- Takes a servo's torque from the last pinion to the arm. Datum: top of the lower bearing; up is positive, mm.
- Lower bearing: bore 4, 5 wide. Upper: bore 6, from 15.2 to 18.7, with a 0.1 shim beneath.
- Pinion: 11 teeth, module 0.5, 25 degrees, shift +0.5, centres 10.9, free from 4.0 to 10.8. Ratio 32:11.
- On the pinion's axis: wheels of 15.6 (0.4 to 1.4) and 14.9 (10.8 to 14.8). Room round this gear: 17.
- Sealing ring, 6 bore, at 19.4. Housing ends at 20.0.
- Arm: 25-tooth spline, 5.9, end at 23.9; M3 screw.
- Magnet carrier with a 2 mm stem under the foot, at -5.2.
- 6.86 N m in stall; 286 N from a link at about 25.
- Must lift out by hand; outer end exposed to damp.
- 1,500 a year.

Wheel, shaft and spline are one piece, so no joint between them has to carry 6.86 N m.

- The 32-tooth wheel is topped at 16.7 mm to clear the room by 0.15. Its 6.4 face nearly fills the free pinion length.
- The collars are as thick as the neighbouring wheels allow: 5.6 below, 6.5 above, with gaps of 0.3 and 0.2. Fillets of 0.5 join them to the wheel.
- Journals of 3.99 and 5.99 slide in the bearings, so the gear lifts out.
- Torsion is worst at the 5.2 undercut below the spline, round the M3 thread: 6,860 / 24.5 mm³ = 280 MPa.
- A blind hole in the foot takes the magnet carrier.

I use 16MnCr5, turned, broached and hobbed, then case-hardened. The journals are ground, and nickel protects the exposed end. The wheel's teeth are cut 0.03 thin, of which 0.02 is for hardening and nickel.

CAD program (build123d, mm):

```python
"""Output gear. Shaft, last wheel and spline in one piece. Heights count from the servo's base: the brief's datum, the top of the lower bearing, is at DECK_TOP, 21.5."""

import math
from collections import namedtuple
from build123d import *

Thread = namedtuple("Thread", "d pitch clear")
M3 = Thread(3, 0.5, 3.2)
LEAD_IN = 0.3  # chamfer on seats and the foot of the output shaft
JOURNAL_PLAY = 0.01
LAST_CENTRES = 10.9
ROOM_D = 17
DECK_TOP = 21.5
CEILING = 36.7
UPPER_BEARING, LOWER_BEARING, SHIM = (6, 13, 3.5), (4, 13, 5), (6.1, 8, 0.1)
UPPER_JOURNAL_D, LOWER_JOURNAL_D = UPPER_BEARING[0] - JOURNAL_PLAY, LOWER_BEARING[0] - JOURNAL_PLAY  # g6: the output gear lifts out by hand
SHAFT_CHAMFER = 0.2
BUSH_FLANGE = 0.3
END_PLAY = 0.1  # at each thrust face
Gear = namedtuple("Gear", "module teeth shift outside backlash")
PRESSURE_ANGLE = 25
PINION_SHIFT = 0.5
TOPPING = 0.1
SLOW_BACKLASH = 0.01
TIP_GAP = 0.15
QUENCH_GROWTH, NICKEL_GROWTH = 0.01, 0.01  # more off the teeth of the slow wheels, for what hardening and plating add to their meshes


def involute(angle):
    return math.tan(angle) - angle


def gear_pair(module, pinion_teeth, wheel_teeth, centres, backlash, shift=PINION_SHIFT, growth=0):
    """Pinion and wheel; the wheel's profile shift makes up the centre distance."""
    alpha, both = math.radians(PRESSURE_ANGLE), pinion_teeth + wheel_teeth
    working = math.acos(module * both / 2 * math.cos(alpha) / centres)
    wheel_shift = round(both * (involute(working) - involute(alpha)) / (2 * math.tan(alpha)) - shift, 2)
    pinion_outside = module * (pinion_teeth + 2 + 2 * (shift - TOPPING))
    wheel_outside = min(module * (wheel_teeth + 2 + 2 * wheel_shift), ROOM_D - 2 * TIP_GAP)
    return (Gear(module, pinion_teeth, shift, round(pinion_outside, 2), backlash),
            Gear(module, wheel_teeth, wheel_shift, round(wheel_outside, 2), backlash + growth))


THIRD_PINION, OUTPUT_WHEEL = gear_pair(0.5, 11, 32, LAST_CENTRES, SLOW_BACKLASH, growth=QUENCH_GROWTH + NICKEL_GROWTH)
FIRST_PINION_L = 3.5
OUTPUT_FACE = 6.4
GEAR_CHAMFER = 0.1
FIRST_Z = DECK_TOP + BUSH_FLANGE + END_PLAY
THIRD_Z = OUTPUT_WHEEL_Z = FIRST_Z + FIRST_PINION_L + END_PLAY
SPLINE_TEETH, SPLINE_D, SPLINE_DEPTH = 25, 5.9, 0.3  # 25T servo spline, 90 degree serrations
SPLINE_TOP, SPLINE_L, SPLINE_CHAMFER = 45.4, 3.8, 0.4
SPLINE_THREAD_L, SPLINE_DRILL_L = 5.5, 7
SHAFT_FOOT, LOWER_COLLAR_D, UPPER_COLLAR_D, ROOT_R = 16.3, 5.6, 6.5, 0.5
UNDERCUT_WIDTH, SPLINE_UNDERCUT_D, JOURNAL_UNDERCUT_D = 0.4, 5.2, 3.8  # for the broach and the grinding wheel to run out
UNDERCUTS = [(SPLINE_UNDERCUT_D, SPLINE_TOP - SPLINE_L - UNDERCUT_WIDTH), (JOURNAL_UNDERCUT_D, DECK_TOP - UNDERCUT_WIDTH)]  # and their lower edges
UPPER_COLLAR_TOP, JOURNAL_TOP = CEILING - END_PLAY - SHIM[2], UNDERCUTS[0][1] - GEAR_CHAMFER
STEM_D = 2
STEM_HOLE_L = 3
BEYOND = 0.02  # how far the outline of teeth stands beyond their turned blank


def level(z):
    return Plane.XY.offset(z)


def root_d(gear):
    return gear.module * (gear.teeth - 2.5 + 2 * gear.shift)


def gear_outline(gear, outside=None, grow=0):
    """Involute teeth, one of them on +x. grow adds to the diameters and to each tooth's thickness."""
    alpha = math.radians(PRESSURE_ANGLE)
    base = gear.module * gear.teeth / 2 * math.cos(alpha)
    root, tip = (root_d(gear) + grow) / 2, ((outside or gear.outside) + grow) / 2
    thickness = gear.module * (math.pi / 2 + 2 * gear.shift * math.tan(alpha)) - gear.backlash + grow

    def half_angle(r):
        return thickness / (gear.module * gear.teeth) + involute(alpha) - involute(math.acos(min(base / r, 1)))

    def polar(r, angle):
        return r * math.cos(angle), r * math.sin(angle)

    foot = max(root, base)  # under the base circle the flank runs straight to the root
    flank, pitch, edges = [foot + (tip - foot) * (k / 5) ** 1.5 for k in range(6)], 2 * math.pi / gear.teeth, []
    for middle in (k * pitch for k in range(gear.teeth)):
        rise = [polar(r, middle - half_angle(r)) for r in flank]
        fall = [polar(r, middle + half_angle(r)) for r in reversed(flank)]
        before, after, onward = (polar(root, middle + a) for a in (-half_angle(root), half_angle(root), pitch - half_angle(root)))
        edges += [Edge.make_spline(rise), Edge.make_three_point_arc(rise[-1], polar(tip, middle), fall[0]), Edge.make_spline(fall),
                  Edge.make_three_point_arc(after, polar(root, middle + pitch / 2), onward)]
        if foot > root:
            edges += [Edge.make_line(before, rise[0]), Edge.make_line(fall[-1], after)]
    return Face(Wire(edges))


def spline_outline(play=0, outside=SPLINE_D):
    """25T servo spline."""
    vee = SPLINE_DEPTH + (outside - SPLINE_D) / 2
    with BuildSketch() as outline:
        Circle((outside + play) / 2)
        with PolarLocations((SPLINE_D + play) / 2 - SPLINE_DEPTH, SPLINE_TEETH):
            Polygon((0, 0), (vee, -vee), (vee, vee), align=None, mode=Mode.SUBTRACT)
    return outline.sketch


def turned(profile):
    """A solid of revolution about z, from its half section as (radius, z) points."""
    with BuildPart() as solid:
        with BuildSketch(Plane.XZ):
            Polygon(*profile, align=None)
        revolve(axis=Axis.Z)
    return solid.part


def seat(d, depth, way=-1, lead=LEAD_IN):
    """The room of a flat-bottomed hole with a lead-in; its mouth is at z = 0 and it runs up (1) or down (-1)."""
    return turned([(0, 0), (d / 2 + lead, 0), (d / 2, way * lead), (d / 2, way * depth), (0, way * depth)])


def drilled(d, depth, way=-1):
    """The room of a drilled hole with its 140 degree point."""
    point = d / 2 * math.tan(math.radians(20))
    return turned([(0, 0), (d / 2, 0), (d / 2, way * depth), (0, way * (depth + point))])


def tapped(thread, depth, drill_depth, way=-1):
    """The room of a blind tapped hole."""
    return seat(thread.d, depth, way, thread.pitch / 4) + drilled(thread.d - thread.pitch, drill_depth, way)


def rooms(room, z, places):
    """Copies of a room at height z, one at each (x, y)."""
    return [room.moved(Location((x, y, z))) for x, y in places]


def output_profile(stock=0):
    """Half section of the output gear's blank from foot to spline, as (radius, height); stock is left on the journals."""
    lower, upper, wheel = LOWER_JOURNAL_D / 2 + stock, UPPER_JOURNAL_D / 2 + stock, OUTPUT_WHEEL.outside / 2
    wheel_top = OUTPUT_WHEEL_Z + OUTPUT_FACE
    return [(lower - LEAD_IN, SHAFT_FOOT), (lower, SHAFT_FOOT + LEAD_IN),
            (lower, DECK_TOP), (LOWER_COLLAR_D / 2, DECK_TOP), (LOWER_COLLAR_D / 2, OUTPUT_WHEEL_Z),
            (wheel - 2 * GEAR_CHAMFER, OUTPUT_WHEEL_Z), (wheel, OUTPUT_WHEEL_Z + 2 * GEAR_CHAMFER),
            (wheel, wheel_top - 2 * GEAR_CHAMFER), (wheel - 2 * GEAR_CHAMFER, wheel_top),
            (UPPER_COLLAR_D / 2, wheel_top), (UPPER_COLLAR_D / 2, UPPER_COLLAR_TOP), (upper, UPPER_COLLAR_TOP),
            (upper, JOURNAL_TOP), (SPLINE_D / 2, JOURNAL_TOP + GEAR_CHAMFER),
            (SPLINE_D / 2, SPLINE_TOP - SPLINE_CHAMFER), (SPLINE_D / 2 - SPLINE_CHAMFER, SPLINE_TOP)]


with BuildPart() as gaps:
    with BuildSketch(level(OUTPUT_WHEEL_Z)):
        Circle(OUTPUT_WHEEL.outside / 2 + 1)
        add(gear_outline(OUTPUT_WHEEL, OUTPUT_WHEEL.outside + BEYOND), mode=Mode.SUBTRACT)
    extrude(amount=OUTPUT_FACE)
    with BuildSketch(level(SPLINE_TOP - SPLINE_L)):
        Circle(SPLINE_D)
        add(spline_outline(outside=SPLINE_D + BEYOND), mode=Mode.SUBTRACT)
    extrude(amount=SPLINE_L)
    for d, z in UNDERCUTS:
        with BuildSketch(level(z)):
            Circle(d)
            Circle(d / 2, mode=Mode.SUBTRACT)
        extrude(amount=UNDERCUT_WIDTH)
with BuildPart() as shaft:
    add(turned([(0, SHAFT_FOOT), *output_profile(), (0, SPLINE_TOP)]))
    on_wheel = shaft.edges().filter_by(GeomType.CIRCLE).filter_by_position(Axis.Z, OUTPUT_WHEEL_Z - END_PLAY, OUTPUT_WHEEL_Z + OUTPUT_FACE + END_PLAY)
    fillet([e for e in on_wheel if e.radius < UPPER_COLLAR_D], ROOT_R)
    add(gaps.part, mode=Mode.SUBTRACT)
    add(rooms(tapped(M3, SPLINE_THREAD_L, SPLINE_DRILL_L), SPLINE_TOP, [(0, 0)]), mode=Mode.SUBTRACT)
    add(rooms(seat(STEM_D, LEAD_IN, 1, SHAFT_CHAMFER) + drilled(STEM_D, STEM_HOLE_L, 1), SHAFT_FOOT, [(0, 0)]), mode=Mode.SUBTRACT)

result = shaft.part
```
